The robot's thighs and shanks are parallelograms. This is the link at the rear of one, and it swings on a bearing at each end.

Pivot centres are 180 mm apart, measured from the knee end as zero. All links must match closely, or the parallelograms bind. At each pivot a turned disc holds the bearing. The disc is 27 mm across, with a 14.97 mm boss as its pilot and four M2.5 threads on a 22 mm circle, at 45° to the link's length. A brace between the left and right links takes 2.9 mm tapping screws at 62 and 92 mm.

At the knee, the next link's pivot lies only 30 mm away in the same plane.

A toe landing pushes or pulls the link with about 122 N. Eight per robot, 32 a year; indoors, with falls.

Buckling is the case to check, not stress. A strip of 5052-H32, 2.5 mm thick and 19 mm wide, buckles over 180 mm at about 500 N, four times the 122 N. At 1.5 mm it would fail at some 115 N. The weakest section, beside a bearing boss, is 19 mm² and sees only 6 MPa.

The ends are rounded to 14 mm. Two such ends, 30 mm apart at the knee, pass with 2 mm between them, and the disc's bolt circle still has metal round it. Between the ends the edges curve in to a 19 mm waist, which saves weight.

The link is laser-cut flat. A laser edge is too rough for a pilot, so both 15 mm bores are reamed in one jig, which also makes every link the same length. Their edges are chamfered 0.3 mm to lead the boss in.

Five holes run along the middle: two take the brace and three are spare.

The part in CadQuery (millimetres):

```python
"""Rear link."""

import math
import cadquery as cq

SHEET = 2.5
CLEAR = {2: 2.2, 2.2: 2.4, 2.5: 2.7, 2.9: 3.2, 3: 3.2, 4: 4.4}  # clearance hole by screw size
LEAD_IN = 0.3
LARGE = {"circle": 22, "screw": 2.5}
HORN_HOLES = 8
LINK_L = 180
LINK_END_R = 14
REAR_LINK_WAIST = 19
REAR_LINK_HOLES = (62, 77, 92, 107, 122)  # from the knee
SPACER_BOSS_D = 15


def horn_pattern(servo, centre, bore):
    """The bore for a disc's boss and eight holes round it; the disc's four screws use every second one."""
    return (
        cq.Workplane("XY", origin=centre)
        .circle(bore / 2)
        .polarArray(servo["circle"] / 2, 0, 360, HORN_HOLES)
        .circle(CLEAR[servo["screw"]] / 2)
        .extrude(SHEET)
    )


link = (
    cq.Workplane("XY")
    .moveTo(0, LINK_END_R)
    .threePointArc((LINK_L / 2, REAR_LINK_WAIST / 2), (LINK_L, LINK_END_R))
    .threePointArc((LINK_L + LINK_END_R, 0), (LINK_L, -LINK_END_R))
    .threePointArc((LINK_L / 2, -REAR_LINK_WAIST / 2), (0, -LINK_END_R))
    .threePointArc((-LINK_END_R, 0), (0, LINK_END_R))
    .close()
    .extrude(SHEET)
)
for x in (0, LINK_L):
    link = link.cut(horn_pattern(LARGE, (x, 0, 0), SPACER_BOSS_D))
link = link.cut(
    cq.Workplane("XY")
    .pushPoints([(x, 0) for x in REAR_LINK_HOLES])
    .circle(CLEAR[2.9] / 2)
    .extrude(SHEET)
)
link = (
    link.edges("%CIRCLE")
    .filter(lambda edge: math.isclose(2 * edge.radius(), SPACER_BOSS_D))
    .chamfer(LEAD_IN)
)

result = link
```
